A quadcopter of 1.15 kg stands on four feet, one under each motor. Design the foot; twenty are needed a year, and they are replaced at the field when they break.

Datum: the underside of the arm, a 10 mm wide tube, at the motor's axis.

- Two M3 screws, 8 mm inward and 8 mm outward of the axis along the arm, come up from below. They hold foot, arm and motor together. Their heads have 6.9 mm flanges.
- Each screw runs in a 4.5 mm metal sleeve that passes through the foot and is cut flush with it.
- A straight driver with a 3 mm shank must reach both screws from below.
- The battery and load hang up to 51 mm below the datum and must stay off the ground.
- A level landing at 1 m/s puts 0.14 J into each foot, on grass or hard ground.

A landing needs travel, so the foot is a springy loop and not a post. Acetal strip, 9.5 x 2 mm, springs back well and doesn't mind wet grass. It is laser cut flat and bent hot round a former, which suits twenty a year. Whether it takes the full 0.14 J is to be tested.

The loop is 57 mm high, 6 mm more than what hangs under the craft, and about 44 mm wide. The strip's ends meet under the motor with a 0.6 mm gap, and each end is held by its own screw. The holes are 4.8 mm, so the sleeves pass through and carry the clamp; the plastic isn't crushed.

The driver goes through two slots in the sole, 5.5 x 3.5 mm. They are longer than wide because the sole curves up. At the inner slot it slopes by about 33 degrees, and seen from straight below the opening is only 5.5 x cos 33° - 2 x sin 33° = 3.5 mm.

The part in OpenSCAD (millimetres):

```openscad
// Foot. The origin is on the ground under the motor's axis, with x outward along the arm and z up; the brief's datum, the arm's underside, is at z = FOOT_H.

$fn = 96;
eps = 0.01;

FOOT_H = 57;
FOOT_W = 9.5;
FOOT_T = 2;
FOOT_CORNERS = [[23.5, FOOT_H, 10], [28, 30, 50], [20.5, 0, 21], [-17.5, 0, 19], [-16.5, FOOT_H, 5]];  // outward of the motor, height, outer radius
FOOT_HOLE = 4.8;
FOOT_GAP = 0.6;
ACCESS_L = 5.5;  // a slot in the sole passes a straight driver's 3 mm shank to each motor screw
ACCESS_W = 3.5;
MOUNT_ALONG = 16;
BEND_STEPS = 32;  // facets in each bend

function unit(v) = v / norm(v);
function corner(k) = let (c = FOOT_CORNERS[k % len(FOOT_CORNERS)]) [c[0], c[1]];
function to_previous(k) = unit(corner(k + len(FOOT_CORNERS) - 1) - corner(k));
function to_next(k) = unit(corner(k + 1) - corner(k));
function inward(k) = unit(to_previous(k) + to_next(k));
function half_angle(k) = acos(to_previous(k) * to_next(k)) / 2;
function bend_centre(k) = corner(k) + inward(k) * FOOT_CORNERS[k][2] / sin(half_angle(k));

// The corner's arc, clockwise from one tangent point to the other
function bend(k) =
    let (
        centre = bend_centre(k),
        radius = FOOT_CORNERS[k][2],
        middle = atan2(-inward(k)[1], -inward(k)[0]),
        half_turn = 90 - half_angle(k)
    )
    [for (i = [0 : BEND_STEPS])
        let (a = middle + half_turn * (1 - 2 * i / BEND_STEPS))
        centre + radius * [cos(a), sin(a)]];

module outline() {
    polygon([for (k = [0 : len(FOOT_CORNERS) - 1]) each bend(k)]);
}

module loop() {
    difference() {
        outline();
        offset(delta = -FOOT_T) outline();
        translate([0, FOOT_H])
            square([FOOT_GAP, 4 * FOOT_T], center = true);  // the strip's ends meet under the motor
    }
}

module slot(length, width) {
    hull()
        for (side = [-1, 1])
            translate([side * (length - width) / 2, 0])
                circle(d = width);
}

// Where each motor screw's axis crosses the sole: turned about the bend's centre, outward from the bend's lowest point
module access_places() {
    for (place = [[2, 1], [3, -1]]) {
        k = place[0];
        side = place[1];
        centre = bend_centre(k);
        radius = FOOT_CORNERS[k][2];
        angle = asin((side * MOUNT_ALONG / 2 - centre[0]) / (radius - FOOT_T / 2));
        translate([centre[0], 0, centre[1]])
            rotate([0, -angle, 0])
                translate([0, 0, FOOT_T / 2 - radius])
                    children();
    }
}

module foot() {
    difference() {
        rotate([90, 0, 0])
            linear_extrude(height = FOOT_W, center = true)
                loop();
        for (x = [-MOUNT_ALONG / 2, MOUNT_ALONG / 2])
            translate([x, 0, FOOT_H - FOOT_T - eps])
                cylinder(d = FOOT_HOLE, h = FOOT_T + 2 * eps);
        access_places()
            linear_extrude(height = 2 * FOOT_T, center = true)
                slot(ACCESS_L, ACCESS_W);
    }
}

foot();
```
